- Job: the swinging arm of a floor robot's left drive wheel; it houses the gears and carries motor and axle.
- Datum: pivot axis and motor's mounting face. x rearward, y up, z outward.
- Motor: 27.7 mm can, 26.5 long, inboard; 8 mm pilot; two M2.5 threads 8 mm either side of the axis.
- Gears: centres 14.5, 32.5 and 54.1 mm from the pivot, on a line falling 4.2° rearward; tip radii 11.9, 14.8 and 17.4; stack 10 mm thick. The first two turn on 2 mm pins.
- Axle bush: 5 × 8 × 4, at z −8.5 to −4.5.
- Pivot seat: 31.9 mm bore, z −26.6 to −22.7.
- Cover closes at z 12.5, holds the axle's second bush, at z 9 to 13, and carries the arm's outboard pivot, an 8 mm stub at z 16.9 to 19.4.
- Stops: a face level with the pivot, ahead of it, after 28.2° of drop; a rib 20.4 above the axle, at z 0.1 to 2.5.
- Switch lever, tip at (−8.4, 15.3), lifted at full drop.
- Spring: 16 N rearward, 25 above the pivot, at z 7.
- Wheel: middle at z −11.5; 18 N, 0.5 N m peak. Dust, hair.
- 300,000 a year.

One moulding does the work of arm, gearbox and motor mount, so the gear centres and the inboard pivot come from the same tool. ABS is stiff and shrinks little, which suits bores that must line up.

The base plate is 2 mm thick. The walls start at 2 mm and taper to 1.6 at the rim, and clear the largest gear by 1 mm. A sleeve of 16 mm radius encloses the motor. Its draft brings it down to 15.8 mm at the end, where it turns in the pivot seat, so the motor's housing is also the journal.

The boss for the bush reaches inboard toward the wheel. With the wheel's middle 5 mm from the bush's and the second bush 17.5 mm away, it carries 18 × 22.5 / 17.5 = 23 N of weight. In reverse at peak torque, 15 N of traction at the tread and 32 N from the axle gear's teeth bring this to about 41 N. That is 1.3 N/mm² on the bush's 8 × 4 mm, which ABS bears easily.

The lug ahead of the pivot ends the drop, and a thin finger lifts the switch lever. The upper stop meets the wall right over the axle. Lug, spring post and a rear boss double as the three screw bosses for the cover.

The part in build123d (millimetres):

```python
"""Left gear case. x = 0 is the robot's middle and y = 0 the floor, so the pivot lies at (-46.95, 38); z = 0 is the motor's mounting face."""

import functools
import math
from build123d import *

WALL = 2
DRAFT = 0.5
GRIP = 2.5
TIGHT, PIN_TIGHT = 0.09, 0.02  # interference of a moulded press fit, and of a thin pin that shoulders hold
BIG, SMALL = 2.9, 2.2  # thread-forming screws
PILOT = {BIG: 2.3, SMALL: 1.75}
BOSS = {BIG: 6.4, SMALL: 5.2}
WHEEL_R = 34
WHEEL_DROP = 25
AXLE_Y = 7  # behind the robot's middle
PINION = 12
STAGES = ((0.5, 46), (0.6, 48), (0.8, 42))  # module and wheel of each stage
CENTRES = [module * (PINION + teeth) / 2 for module, teeth in STAGES]
ARM = sum(CENTRES)
PIVOT_Z = 38
ARM_ANGLE = math.degrees(math.asin((WHEEL_R - PIVOT_Z) / ARM))
PIVOT_Y = AXLE_Y - ARM * math.cos(math.radians(ARM_ANGLE))
ARM_SWING = ARM_ANGLE - math.degrees(math.asin((WHEEL_R - WHEEL_DROP - PIVOT_Z) / ARM))
CASE_X, CASE_DEPTH = 127.5, 12.5
CASE_NOSE, CASE_TAIL = 13.2, 20.4
SLEEVE_R = 16
SLEEVE_X = 101
LUG_REACH, LUG_R, EAR_REACH = 15.5, 3.2, 25
BUSH = (5, 8, 4)
PIN_D = 2
PIN_FLOOR = 0.5
MOTOR_D = 27.7
MOTOR_HOLES = 8
MOTOR_PILOT = 8.06
FINGER_REACH, FINGER_ANGLE = 18.3, 150  # the arm's finger that works the switch


def polar(reach, angle, about=(0, 0)):
    return (about[0] + reach * math.cos(math.radians(angle)), about[1] + reach * math.sin(math.radians(angle)))


def disc(radius, at=(0, 0)):
    return Face(Wire.make_circle(radius, Plane((*at, 0))))


def discs(diameter, points):
    return [disc(diameter / 2, at) for at in points]


def hull(*circles):
    """The outline that a belt would take round these circles (centre, radius), counterclockwise."""
    ways = [math.degrees(math.atan2(b[1] - a[1], b[0] - a[0]) - math.acos((r - s) / math.dist(a, b))) for (a, r), (b, s) in zip(circles, circles[1:] + circles[:1])]
    edges = []
    for k, (centre, radius) in enumerate(circles):
        start, (next_centre, next_radius) = ways[k - 1], circles[(k + 1) % len(circles)]
        edges.append(Edge.make_three_point_arc(*(polar(radius, start + (ways[k] - start) % 360 * t, centre) for t in (0, 0.5, 1))))
        edges.append(Edge.make_line(polar(radius, ways[k], centre), polar(next_radius, ways[k], next_centre)))
    return Face(Wire(edges))


def prisms(sketch, z0, z1, draft=0.0, plane=Plane.XY):
    """The sketch, true to size at z0, drawn to z1 and narrowing on the way by its draft."""
    solids = []
    for face in [f for part in (sketch if isinstance(sketch, list) else [sketch]) for f in part.faces()]:
        solid = Solid.extrude(face.translate((0, 0, z0)), (0, 0, z1 - z0))
        if draft:
            walls = [f for f in solid.faces() if abs(f.normal_at().Z) < 0.5]
            solid = solid.draft(walls, Plane((0, 0, z0), z_dir=(0, 0, z1 - z0)), draft)
        solids.append(solid.moved(Location(plane)))
    return solids


def pad(sketch, root, tip, draft=DRAFT, plane=Plane.XY):
    """Adds the sketch from its root to its tip."""
    add(prisms(sketch, root, tip, draft, plane))


def pocket(sketch, floor, mouth, draft=DRAFT, plane=Plane.XY):
    """Cuts the sketch, true to size at its floor and widening toward its mouth."""
    add(prisms(sketch, floor, mouth, -draft, plane), mode=Mode.SUBTRACT)


def pierce(sketch, z0, z1, plane=Plane.XY):
    pocket(sketch, z0, z1, 0, plane)


def pilots(screw, points, floor, mouth, plane=Plane.XY):
    """Cored holes for thread-forming screws."""
    add(prisms(discs(PILOT[screw], points), mouth, floor, DRAFT, plane), mode=Mode.SUBTRACT)


def seat(sketch, floor, mouth, plane=Plane.XY):
    """A seat that grips: straight at its floor, and opening toward its mouth."""
    grip = floor + math.copysign(GRIP, mouth - floor)
    pierce(sketch, floor, grip, plane)
    pocket(sketch, grip, mouth, 1.5, plane)


def tight(diameter, at=(0, 0), by=TIGHT):
    """The bore that grips a shaft or ring of this diameter."""
    return disc((diameter - by) / 2, at)


PIVOT = (PIVOT_Y, PIVOT_Z)
TRAIN = [polar(sum(CENTRES[:k]), ARM_ANGLE, PIVOT) for k in range(4)]  # motor, first gear, second gear, axle
LUG_ANGLE = 180 + math.degrees(math.asin(LUG_R / LUG_REACH)) + ARM_SWING  # the lug meets the face that ends the drop
LUG, EAR = polar(LUG_REACH, LUG_ANGLE, PIVOT), polar(EAR_REACH, 90, PIVOT)
CASE_SCREWS = [LUG, EAR, polar(CASE_TAIL + 1.4, 25, TRAIN[3])]
WHEEL_MOTOR_SCREWS = [polar(MOTOR_HOLES, ARM_ANGLE + turn, PIVOT) for turn in (90, -90)]


def arm_outline(grow=0.0):
    return hull((PIVOT, CASE_NOSE + grow), (TRAIN[3], CASE_TAIL + grow))


def arm_lugs(grow=0.0):
    """The stop lug ahead of the pivot and the boss behind the axle."""
    return [hull((LUG, LUG_R + grow), (polar(10, LUG_ANGLE, PIVOT), 2 + grow)), disc(BOSS[SMALL] / 2 + 0.2 + grow, CASE_SCREWS[2])]


def arm_ear():
    return hull((PIVOT, 9), (EAR, 4.5))


@functools.cache
def gear_case():
    boss = -8.5
    with BuildPart() as case:
        finger = hull((polar(12, FINGER_ANGLE, PIVOT), 3), (polar(FINGER_REACH, FINGER_ANGLE, PIVOT), 1.3))
        pad(arm_outline() + arm_lugs() + arm_ear() + disc(SLEEVE_R, PIVOT) + finger, 0, WALL, 1)
        pad([arm_outline() + arm_lugs(), disc(BOSS[SMALL] / 2, EAR)], 0, CASE_DEPTH, 1)
        pad(disc(SLEEVE_R, PIVOT), 0, SLEEVE_X - CASE_X)
        pad(disc(BUSH[1] / 2 + WALL, TRAIN[3]), 0, boss, 1)
        pocket(arm_outline(-WALL), WALL, CASE_DEPTH, 1)
        pocket(disc(MOTOR_D / 2 + 0.1, PIVOT), 0, SLEEVE_X - CASE_X)
        seat(tight(BUSH[1], TRAIN[3]), boss + BUSH[2], boss)
        pocket(disc(BUSH[0] / 2 + 0.7, TRAIN[3]), 0, boss, 1)
        pierce([disc(BUSH[0] / 2 + 0.7, TRAIN[3]), disc(MOTOR_PILOT / 2, PIVOT), *discs(2.8, WHEEL_MOTOR_SCREWS)], 0, WALL)
        pierce([tight(PIN_D, at, PIN_TIGHT) for at in TRAIN[1:3]], PIN_FLOOR, WALL)
        pierce(discs(PIN_D / 2, TRAIN[1:3]), 0, WALL)
        pilots(SMALL, CASE_SCREWS, WALL + 2, CASE_DEPTH)
    return case.part


part = gear_case()
side = 1
about = Plane.XY

with BuildPart() as piece:
    add(part if side > 0 else mirror(part, about, mode=Mode.PRIVATE))

result = piece.part
```
